Each of three electronics boxes in a spacecraft needs a cover; one craft is built a year. The box is an open tray, 160 × 88 mm. Datum is the centre of its rim.

M3 threads in the rim at x ±75, y ±37 hold the cover, with flush heads. Four M4 cap screws at x ±75, y ±22 pass through cover and tray into the deck and hold the whole box down: 1 kg at 15 g.

Three D-sub connectors stand on the board at y 18, their flanges 0.5 mm below the rim. Over their jack posts they measure 51.8 mm at x −39, 38.1 mm at x 11 and 29.8 mm at x 50. Their metal shells are 9.0 mm wide with the plugs' shells round them. The plugs' bodies come down to 5.7 mm above the rim. The box has no other opening and must let its air out during the ascent.

This is a flat plate with holes, so I cut it by laser from 3 mm aluminium 6061 and countersink it in a jig. An M3 countersink takes 1.7 of the 3 mm, which leaves a sound seat, and the plugs still clear the plate by 2.7 mm.

It has the tray's outline, 160 × 88 mm. The four 4.5 mm holes take the long M4 screws, which clamp cover, tray and deck in one go. At 15 g the box pulls with 147 N, or 37 N a screw.

Each connector has its own window, 11 mm wide and 2.2 mm longer than the jack posts measure. The gaps round the connectors also vent the box, so it needs no separate hole. Strips of 2.8 mm remain between the windows. One long slot would be simpler, but would leave the board open between the connectors.

The model, in CadQuery:

```python
"""Unit lid. The gaps round the sockets vent the box."""

import cadquery as cq

CLEARANCE = {3: 3.4, 4: 4.5, 5: 5.5, 6: 6.6, 8: 8.5}
SINK = 2.24  # ISO 10642: the head's diameter over the thread's
TRAY = (160, 88)
TRAY_RADIUS = 4
LID_T = 3
LID_SCREWS = (75, 37)
UNIT_SCREWS = (75, 22)
SOCKET_Y, SOCKET_X = 18, {25: -39, 15: 11, 9: 50}
DSUB = {25: (47.04, 38.4), 15: (33.32, 24.7), 9: (24.99, 16.3)}
WINDOW_W = 11


def four(x, y):
    return [(-x, -y), (x, -y), (x, y), (-x, y)]


def plate(length, width, radius):
    return (
        cq.Workplane("XY")
        .box(length, width, LID_T, centered=(True, True, False))
        .edges("|Z")
        .fillet(radius)
    )


def window(ways):
    return plate(DSUB[ways][0] + 7, WINDOW_W, 3)


part = (
    plate(*TRAY, TRAY_RADIUS)
    .faces(">Z")
    .workplane()
    .pushPoints(four(*UNIT_SCREWS))
    .hole(CLEARANCE[4])
    .faces(">Z")
    .workplane()
    .pushPoints(four(*LID_SCREWS))
    .cskHole(CLEARANCE[3], SINK * 3, 90)
)
for ways, x in SOCKET_X.items():
    part = part.cut(window(ways).translate((x, SOCKET_Y, 0)))

result = part
```
